The left arm of our reception robot does not move. This part closes its inner side and fixes the whole arm to the body. Datum: the shoulder's axis, 990 mm above the floor, and the arm's flat inner plane, 188.5 mm from the robot's middle.

The arm's outer shell ends on that plane. Its outline is 104 mm wide at the shoulder, runs down, bends forward through 84 degrees on a 130 mm radius and narrows to 58 mm at the hand. The shell has four screw bosses, at (forward, down, outward) 0, 62, 47; 38, 146, 37; 105, 187, 24; and 175, 195, 11 mm.

Inward, a metal shoulder plate lies 20.5 mm away, behind a 94 mm round opening in the torso, with four 4.5 mm holes on 64 x 28 mm. The console's slightly leaning side passes about 11 mm inward of the arm's plane at the wrist and has a 5.5 mm hole 155 mm forward and 195 mm down. Guests may pull the hand outward with 100 N. No screw may show. 500 a year.

A pull of 100 N at the hand's tip, 330 mm from the shoulder, would put 33 N m on the shoulder joint alone. So the cover is held at both ends.

It is a 3 mm ABS plate in the arm's outline, moulded and painted. At the shoulder it sinks into a round cup, 91 mm across and 20.5 mm deep, that passes through the torso's opening with over 1 mm to spare and sits on the shoulder plate. Four bosses in the cup take screws from inside the body. At the wrist an 8.5 mm boss reaches to the console and is cut to its leaning side; a screw from inside the console holds it. The hand reaches about 107 mm past this screw, so 100 N at its tip pulls the screw with up to about 165 N. With about 9 mm of thread, that shears the plastic with 1.4 MPa, and ABS bears some 20.

The shell's screws go in from the inner side, down four wells of different depth that end at the shell's bosses. Corners at cup, wells and boss are rounded, where the load would start a crack. A shallow pocket in the rim clears the stub of the shell's gate.

The model, in build123d:

```python
"""Left arm cover. The origin lies on the shoulder's axis, in the arm's flat inner plane: x to the rear, y up, z outward."""

import functools
import math
from build123d import *

wall, thin_wall = 3, 2.5
draft = 1
seam = 0.4
corner_r = wall / 2
thin_corner_r = thin_wall / 2
large_boss = 8.5
large_pilot = 3.3
well_d = 9.5
clear = {2.5: 2.9, 3: 3.4, 4: 4.5, 5: 5.5, 6: 6.6, 8: 9}
screen_y, screen_z, screen_tilt = -214, 981, 27
console_w, console_top, console_bottom, console_r = 368, 123, -218, 14
rim_top_z, rim_bottom_z = -10, -45
back_y, back_w, back_z0, back_z1, back_r = -70, 344, 771, 1031, 22  # the console's back, in the body's frame
console_roof = 36  # slope of the console's top
shoulder_z, arm_x = 990, 188.5
upper_arm, arm_lean, elbow_r, elbow_angle = 62, 1, 130, 84
arm_rows = [(0, 52, 64), (50, 50, 64), (110, 46, 60), (170, 43, 52), (230, 41, 42), (300, 34, 29), (367, 29, 17)]  # length along the arm, half width, thickness
shoulder_dome, hand_dome, arm_n = 52, 28, 2.5
hub_d = 92
hub_x = 168
hub_holes = (64, 28)
arm_gate_x, arm_gate_pocket = 50.2, (2.4, 5, 0.6)  # in the cover, under the shell's gate
arm_bosses = [(0, -62, 47), (-38, -146, 37), (-105, -187, 24), (-175, -195, 11)]
hand_spot = (-155, -195)
hand_seat_x = 174.1
STANDING = (Align.CENTER, Align.CENTER, Align.MIN)
UP = (0, 0, 1)
DOWN = (0, 0, -1)
FRONT = (0, -1, 0)
REAR = (0, 1, 0)
LEFT = (1, 0, 0)
SIDES, FLIP = (1, -1), Rot(180, 0, 0)


def tan(degrees):
    return math.tan(math.radians(degrees))


def facing(x, y, z, way):
    """A place whose z axis points that way, with its x axis level."""
    return Plane((x, y, z), x_dir=(0, way[0], 0) if way[0] else (-way[1] or 1, 0, 0), z_dir=way).location


def grid(x, y):
    """The corners of a rectangle about the origin."""
    return [Pos(i * x / 2, j * y / 2) for i in SIDES for j in SIDES]


def each(places, spots):
    return [place * spot for place in places for spot in spots]


screen_at = Plane((0, screen_y, screen_z), x_dir=LEFT, z_dir=Vector(FRONT).rotate(Axis.X, -screen_tilt)).location


def bore(places, d, depth, start=0, mode=Mode.SUBTRACT):
    """Plain holes along each place's z axis."""
    with Locations(*each(places, [Pos(0, 0, start)])):
        Cylinder(d / 2, depth, align=STANDING, mode=mode)


def taper(places, d, depth, start=0, mode=Mode.SUBTRACT):
    """Drafted pins that widen along each place's z axis: added, they make the wrist's boss and the walls of wells; taken away, the wells."""
    with Locations(*each(places, [Pos(0, 0, start)])):
        Cone(d / 2, d / 2 + depth * tan(draft), depth, align=STANDING, mode=mode)


def pilots(places, d, depth):
    """Cored holes for tapping screws, with half a degree of draft."""
    with Locations(*places):
        Cone(d / 2 + 0.05, d / 2 + 0.05 - depth * tan(0.55), depth, align=STANDING, mode=Mode.SUBTRACT)


def sink_wells(places, size, depth=60):
    """Wells for screws, open along each place's z axis, each with its floor on the place."""
    taper(places, well_d, depth, start=wall)
    bore(places, clear[size], wall + 1)


def turned(outline, mode=Mode.ADD):
    """Revolves an outline of (radius, z) about z; a third number rounds that corner."""
    with BuildSketch(Plane.XZ, mode=Mode.PRIVATE) as section:
        Polygon(*[corner[:2] for corner in outline], align=None)
        for r, z, radius in (corner for corner in outline if len(corner) > 2):
            fillet(section.vertices().sort_by_distance((r, z))[0], radius)
    revolve(Plane.XZ * section.sketch_local, Axis.Z, mode=mode)


def block(size, at=(0, 0, 0), r=0, mode=Mode.ADD):
    """A block that stands on a point, with its upright edges rounded."""
    with BuildSketch(Plane.XY.offset(at[2])) as plan:
        with Locations(at[:2]):
            RectangleRounded(*size[:2], r) if r else Rectangle(*size[:2])
    extrude(plan.sketch, amount=size[2], mode=mode)


def oval(half_x, half_y, n, angle):
    c, s = math.cos(math.radians(angle)), math.sin(math.radians(angle))
    size = (abs(c) ** n + abs(s) ** n) ** (-1 / n)
    return half_x * c * size, half_y * s * size


def even(rows, count):
    """Rows at even steps, on curves that pass through the given ones and never overshoot them."""
    steps = [math.hypot(b[0] - a[0], max(abs(b[1] - a[1]), abs(b[2] - a[2]))) for a, b in zip(rows, rows[1:])]
    rates = [[(v - u) / h for u, v in zip(a, b)] for a, b, h in zip(rows, rows[1:], steps)]
    slopes = [rates[0], *([2 * p * q / (p + q) if p * q > 0 else 0 for p, q in zip(a, b)] for a, b in zip(rates, rates[1:])), rates[-1]]
    out = []
    for i in range(count):
        s, k = i * sum(steps) / (count - 1), 0
        while k < len(steps) - 1 and s > steps[k]:
            s, k = s - steps[k], k + 1
        t, h = s / steps[k], steps[k]
        out.append([(1 + 2 * t) * (1 - t) ** 2 * a + t * (1 - t) ** 2 * h * p + t * t * (3 - 2 * t) * b + t * t * (t - 1) * h * q
                    for a, b, p, q in zip(rows[k], rows[k + 1], slopes[k], slopes[k + 1])])
    return out


rim_slope = math.degrees(math.atan2(rim_top_z - rim_bottom_z, console_top - console_bottom))
console_rim = Plane((0, (console_top + console_bottom) / 2, (rim_top_z + rim_bottom_z) / 2), x_dir=LEFT, z_dir=Vector(UP).rotate(Axis.X, rim_slope))
body_in_console = screen_at.inverse()


def tub_rim(inset):
    """The plane of the rim of the console's back, with that rim's width, length and corner."""
    swell = -(rim_top_z + rim_bottom_z) / 2 * tan(draft) - inset
    return console_rim.offset(-seam / 2 + bool(inset)), console_w + 2 * swell, math.hypot(console_top - console_bottom, rim_top_z - rim_bottom_z) + 2 * swell, console_r + swell


def tub_heights(inset):
    return back_z0 + inset, back_z1 - inset * tan(45 - console_roof / 2)


@functools.cache
def console_tub(inset):
    """The console's back, from its rim to the wall that bears on the torso."""
    (rim, *outline), (z0, z1) = tub_rim(inset), tub_heights(inset)
    with BuildPart() as body:
        with BuildSketch(rim):
            RectangleRounded(*outline)
        with BuildSketch(Plane(body_in_console * facing(0, back_y - inset, (z0 + z1) / 2, FRONT))):
            RectangleRounded(back_w - 2 * inset, z1 - z0, back_r - inset)
        loft(ruled=True)
        fillet(body.faces().sort_by(Axis(body_in_console * facing(0, 0, 0, REAR)))[-1].edges(), corner_r)
    return body.part


@functools.cache
def arm_body(inset):
    """The arm's skin, from the shoulder round the elbow to the hand; all but the outside reach behind its flat."""
    elbow = math.radians(elbow_angle) * elbow_r

    def station(s):
        bend = math.degrees(min(max(s - upper_arm, 0), elbow) / elbow_r)
        start = Rot(0, 0, -arm_lean) * Pos(0, -min(s, upper_arm))
        return start * Pos(-elbow_r, 0) * Rot(0, 0, -bend) * Pos(elbow_r, -max(s - upper_arm - elbow, 0)) * Rot(90, 0, 0)

    def dome(row, length, way):
        return [(row[0] + way * (length - inset) * math.sin(a), (row[1] - inset) * math.cos(a), (row[2] - inset) * math.cos(a))
                for a in map(math.radians, (15, 30, 45, 60, 72, 83))]

    rows = dome(arm_rows[0], shoulder_dome, -1)[::-1] + [(s, half - inset, high - inset) for s, half, high in arm_rows] + dome(arm_rows[-1], hand_dome, 1)
    sections, behind = [], 1 if inset else 0
    for s, half, high in even(rows, 42):
        crown = [(x * (1 - tan(1.5) * y / half), y - behind) for x, y in (oval(half, high + behind, arm_n, a) for a in range(0, 181, 15))]
        sections.append(station(s) * Wire([Edge.make_spline(crown, parameters=list(range(13))), Edge.make_line(crown[-1], crown[0])]))
    return Solid.make_loft(sections)


arm_screws = [Pos(*spot) for spot in arm_bosses]
arm_wells = each(arm_screws, [FLIP])
hub_screws = each([Pos(0, 0, hub_x - arm_x)], grid(*hub_holes))
hand_boss = Pos(*hand_spot, hand_seat_x - arm_x)


@functools.cache
def make_left_arm_cover():
    depth, r = arm_x - hub_x, (hub_d - 1) / 2
    root, outer_r = r + (depth - wall) * tan(draft), corner_r + wall
    with BuildPart() as cover:
        extrude(arm_body(0).faces().sort_by(SortBy.AREA)[-2], amount=wall, dir=DOWN)
        turned([(0, -depth), (r, -depth, outer_r), (root, -wall, corner_r), (root + 2, -wall), (root + 2, -1), (0, -1)])
        turned([(0, wall - depth), (r - wall, wall - depth, corner_r), (root - wall, 0, outer_r), (root + 2, 0), (root + 2, 1), (0, 1)], mode=Mode.SUBTRACT)
        block(arm_gate_pocket, (arm_gate_x, 0, -arm_gate_pocket[2]), 1, mode=Mode.SUBTRACT)
        with Locations(*hub_screws):
            Cone(large_boss / 2 + 0.25, large_boss / 2, 14, align=STANDING)
        pilots(hub_screws, large_pilot, 14)
        for well in arm_wells:
            taper([well], well_d + 2 * thin_wall, well.position.Z, mode=Mode.ADD)
        fillet([rim.edge() for rim in cover.faces().filter_by(Plane.XY).sort_by(SortBy.AREA)[-2:].sort_by(Axis.Z)[-1].inner_wires()
                if rim.length < hub_d and len(rim.edges()) == 1], thin_corner_r)
        sink_wells(arm_wells, 4)
        taper([hand_boss], large_boss, arm_x - hand_seat_x, mode=Mode.ADD)
        fillet(cover.edges(Select.NEW), thin_corner_r)
        add(left_arm_at.inverse() * screen_at * console_tub(0), mode=Mode.SUBTRACT)  # the boss ends on the console's leaning side
        pilots([hand_boss], large_pilot, arm_x - hand_seat_x)
    return cover.part


left_arm_at = facing(arm_x, 0, shoulder_z, LEFT)

result = make_left_arm_cover()
```
